A 7 mm motor drives a propeller gear at a quarter of its own speed, and this wheel sits on the motor's shaft.

Measured from the motor's front face, the plain 1.0 mm shaft ends at 3.3 mm, and a small nose round it stands 0.3 mm proud. The mating gear has 48 teeth of module 0.3, 20° pressure angle and profile shift -0.2. It occupies 1.1 to 2.4 mm from the face, at 9.04 mm centres.

The motor gives at most 0.58 mN m in normal running and turns at up to 36,000 rpm. The wheel must stay on without glue, and the shaft has no flat or knurl. We use 240,000 a year.

A quarter of 48 teeth is 12. So few teeth are weak at the root, so I shift the profile by +0.2, which thickens them and matches the gear's -0.2. 

The tooth force is 0.58 / 1.8 = 0.32 N. Over a 1.3 mm face that is roughly 0.32 / (1.3 x 0.3 x 0.25) = 3.3 MPa, light work for acetal. Acetal also runs quietly with little grease, and injection moulding forms teeth and bore in one shot.

The wheel is 2.9 mm long, more than twice the gear's face. The extra length gives the press fit more grip. It ends flush with the shaft and stays 0.1 mm off the motor's nose.

The bore is 0.96 mm, held to ±0.03 mm, so it is always 0.01 to 0.07 mm tight on a 1.0 mm shaft. Nearly 1 mm of wall remains between bore and tooth roots. A lead-in at the motor end guides the shaft.

CAD program (build123d, mm):

```python
"""Pinion. z = 0 is the free end of the motor's shaft, 3.3 mm from the motor's front face; +z points toward the motor."""

import math
from build123d import *

LEAD = 0.3                      # default of bore(); the lead-in here is 0.2
MODULE = 0.3
PINION_TEETH = 12
SHIFT, BACKLASH, PRESSURE_ANGLE = 0.2, 0.08, 20
DEDENDUM = 1.35
PINION_W = 2.9
PINION_BORE = 0.96


def polar(radius, angle):
    return radius * math.cos(math.radians(angle)), radius * math.sin(math.radians(angle))


def turned(profile, x=0, y=0):
    """A solid of revolution about an upright axis, from (radius, z) corners."""
    with BuildPart() as body:
        with BuildSketch(Plane.XZ):
            Polygon(*profile, align=None)
        revolve(axis=Axis.Z)
    return Pos(x, y, 0) * body.part


def bore(x, y, d, mouth, floor, lead=LEAD):
    """A plain hole with a lead-in at its mouth."""
    way = math.copysign(1, floor - mouth)
    return turned([(0, mouth), (d / 2 + lead, mouth), (d / 2, mouth + way * lead), (d / 2, floor), (0, floor)], x, y)


def toothed(teeth, shift):
    """The outline of an involute spur gear, a tooth on +x."""
    alpha, pitch = math.radians(PRESSURE_ANGLE), MODULE * teeth / 2
    base, tip, root = pitch * math.cos(alpha), pitch + MODULE * (1 + shift), pitch - MODULE * (DEDENDUM - shift)
    thick = MODULE * (math.pi / 2 + 2 * shift * math.tan(alpha)) - BACKLASH / 2

    def half_angle(r):
        roll = math.acos(min(base / r, 1))
        return math.degrees(thick / (2 * pitch) + math.tan(alpha) - alpha - math.tan(roll) + roll)

    start, step = max(base, root), 360 / teeth
    with BuildSketch() as sketch:
        with BuildLine():
            for k in range(teeth):
                rising, falling = [[polar(r, k * step + s * half_angle(r)) for r in (start, (start + tip) / 2, tip)] for s in (-1, 1)]
                ThreePointArc(*rising)
                Line(rising[-1], falling[-1])
                ThreePointArc(*reversed(falling))
                gap = [falling[0], polar(root, k * step + half_angle(root)), polar(root, (k + 1) * step - half_angle(root)), polar(start, (k + 1) * step - half_angle(start))]
                Polyline(*(gap if start > root else gap[1:3]))
        make_face()
    return sketch.sketch


with BuildPart() as pinion:
    with BuildSketch():
        add(toothed(PINION_TEETH, SHIFT))
    extrude(amount=PINION_W)
    add(bore(0, 0, PINION_BORE, PINION_W, 0, 0.2), mode=Mode.SUBTRACT)

result = pinion.part
```
